Two uprights stand against the back wall inside each half of a split furnace and tie its end caps together, 400 mm apart; one pattern should serve all four, or 120 a year. In the rear half they also hold the furnace to its lift carriage, whose M6 threads lie behind the 1.5 mm shell on each upright's centre line, 81.5 mm below and 68.5 mm above mid-height, while the caps' M5 screws enter 5 mm in from the shell's inner face. With the door swung forward the furnace tilts on the carriage with about 41 N m, shared by two uprights, and cooling air must pass inside them, so they may stand at most 25 mm off the shell.

The post joins two caps and spreads the carriage screws' grip over thin sheet, so it is a straight flat bar. It is sawn from 25 x 10 mm 6061-T6 to 400 mm, then drilled and tapped in a jig.

- **Strength:** each post takes half of 41 N m, which the caps bring in as 20.5 N m / 0.4 m = 51 N at either end. At the upper screw, 131.5 mm from the end, that is 6.7 N m. Across the 6.6 mm hole, (25 - 6.6) x 10² / 6 = 307 mm³ remains, so the stress is 22 N/mm², low for this alloy.
- **Carriage holes:** plain 6.6 mm. The screws pass from inside through post and shell into the carriage, and the post clamps the sheet flat.
- **Thickness, 10 mm:** it centres the caps' threads 5 mm from the shell and leaves most of the 25 mm to the air.
- **Ends:** M5, 12 mm deep.

The front half's posts leave their cross holes empty, which costs less than a second pattern.

The part in build123d (millimetres):

```python
"""Back post."""

from build123d import *

RIGHT, LEFT, BACK, FRONT, UP, DOWN = (Vector(v) for v in ((1, 0, 0), (-1, 0, 0), (0, 1, 0), (0, -1, 0), (0, 0, 1), (0, 0, -1)))
CUT, SIDES = Mode.SUBTRACT, (-1, 1)
WING_SCREWS = (1130, 1280)
FURNACE_Z = 1010
FURNACE_H = 403
SHELL_T = 1.5
FURNACE_MID, INSIDE_H = FURNACE_Z + FURNACE_H / 2, FURNACE_H - 2 * SHELL_T
BACK_POST = (25, 10)
CLEAR = {3: 3.4, 4: 4.5, 5: 5.5, 6: 6.6}
PITCH = {3: 0.5, 4: 0.7, 5: 0.8, 6: 1, 8: 1.25, 12: 1.75}


def at(origin, up=UP, x=None):
    """The place at origin whose z axis points along up."""
    return Location(Plane(origin, x_dir=x, z_dir=up))


def drill(d, points, way, depth):
    with Locations(*[at(p, way) for p in points]):
        Cylinder(d / 2, depth, align=(Align.CENTER, Align.CENTER, Align.MIN), mode=CUT)


def tap(d, points, way, depth):
    """Blind threads; the core hole runs three pitches further."""
    drill(d, points, way, depth)
    drill(d - PITCH[d], points, way, depth + 3 * PITCH[d])


def furnace_post(wide, deep):
    Box(wide, deep, INSIDE_H)
    for s in SIDES:
        tap(5, [(0, 0, s * INSIDE_H / 2)], DOWN * s, 12)


with BuildPart() as post:
    furnace_post(*BACK_POST)
    drill(CLEAR[6], [(0, -BACK_POST[1] / 2, z - FURNACE_MID) for z in WING_SCREWS], BACK, BACK_POST[1])

result = post.part
```
